Two slotted optical sensors read a notched disc, so that a carousel knows its position. Please design the bracket that hangs them from the drive plate.

Datum: the carousel's axis and the plate's underside. The disc is 190 mm across and 1 mm thick, its mid-plane 23.5 mm below the plate. The sensors stand side by side at x ±15 and face the axis. Their slots are 5 mm wide, at mid-height, and their backs must lie 104 mm from the axis. Each back is 26 mm high and 7 wide, with two 3.2 mm holes 19 mm apart, one above the other.

The plate has M4 threads at x ±15, 118 mm from the axis. Apart from the sensors' few grams and some motor vibration there is no load. The sensors are fitted at the bench, and the bracket is then screwed up from below. 120 a year.

With almost no load, position is the whole task. One piece of 2 mm steel, bent once, holds both sensors, so their spacing comes from the laser and not from assembly.

The foot lies under the plate and runs 23 mm outward from the sensors' back plane, away from the disc. Its two 4.5 mm holes meet the M4 threads. The upright hangs 42.5 mm down and is 50 wide. Its front face is the 104 mm plane.

Four 3.4 mm holes sit 9.5 mm above and below the disc's mid-plane. That centres the 1 mm disc in the 5 mm slots with 2 mm on each side, more than the play of the screws. The lowest holes are centred 9.5 mm above the lower edge, and the upright covers the full height of the sensors' backs.

DC01 bends cleanly at this thickness, and zinc plating protects it inside the cabinet.

CAD program (CadQuery, mm):

```python
"""Fork bracket. y counts outward from the sensors' back plane, 104 mm from the carousel's axis; z = 0 is the plate's underside."""

import cadquery as cq

CLEAR = {3: 3.4, 4: 4.5, 5: 5.5, 6: 6.6, 8: 9, 12: 13}
FRAME_TOP = 563
TUBE = 25
PAN_T = 2
PLATE_T = 8
PLATE_TOP = FRAME_TOP - TUBE
PLATE_Z = PLATE_TOP - PLATE_T
BELT_Z = 470
PULLEY_W = 20
PULLEY_Z = BELT_Z - PULLEY_W / 2
INDEX_T = 1
DRUM_H = 26
INDEX_Z = PULLEY_Z + PULLEY_W + DRUM_H
FORK_X = 15
FORK_BOLT = 9.5
FORK_FOOT = 14
FORK_Z = INDEX_Z + INDEX_T / 2

FORK_HOLES = [(s * FORK_X, FORK_Z - PLATE_Z + k * FORK_BOLT) for s in (-1, 1) for k in (-1, 1)]

foot_end = FORK_FOOT + 9
bottom = FORK_Z - PLATE_Z - 2 * FORK_BOLT

part = (
    cq.Workplane("YZ", origin=(-FORK_X - 10, 0, 0))
    .polyline([(0, 0), (foot_end, 0), (foot_end, -PAN_T), (PAN_T, -PAN_T), (PAN_T, bottom), (0, bottom)])
    .close()
    .extrude(2 * (FORK_X + 10))
)

# the bend: inside radius PAN_T, outside radius 2 * PAN_T
part = part.edges(cq.selectors.NearestToPointSelector((0, 0, 0))).fillet(2 * PAN_T)
part = part.edges(cq.selectors.NearestToPointSelector((0, PAN_T, -PAN_T))).fillet(PAN_T)

part = (
    part.copyWorkplane(cq.Workplane("XY", origin=(0, 0, 0)))
    .pushPoints([(s * FORK_X, FORK_FOOT) for s in (-1, 1)])
    .hole(CLEAR[4], PAN_T)
    .copyWorkplane(cq.Workplane("XZ", origin=(0, 0, 0)))
    .pushPoints(FORK_HOLES)
    .hole(CLEAR[3], PAN_T)
)

result = part
```
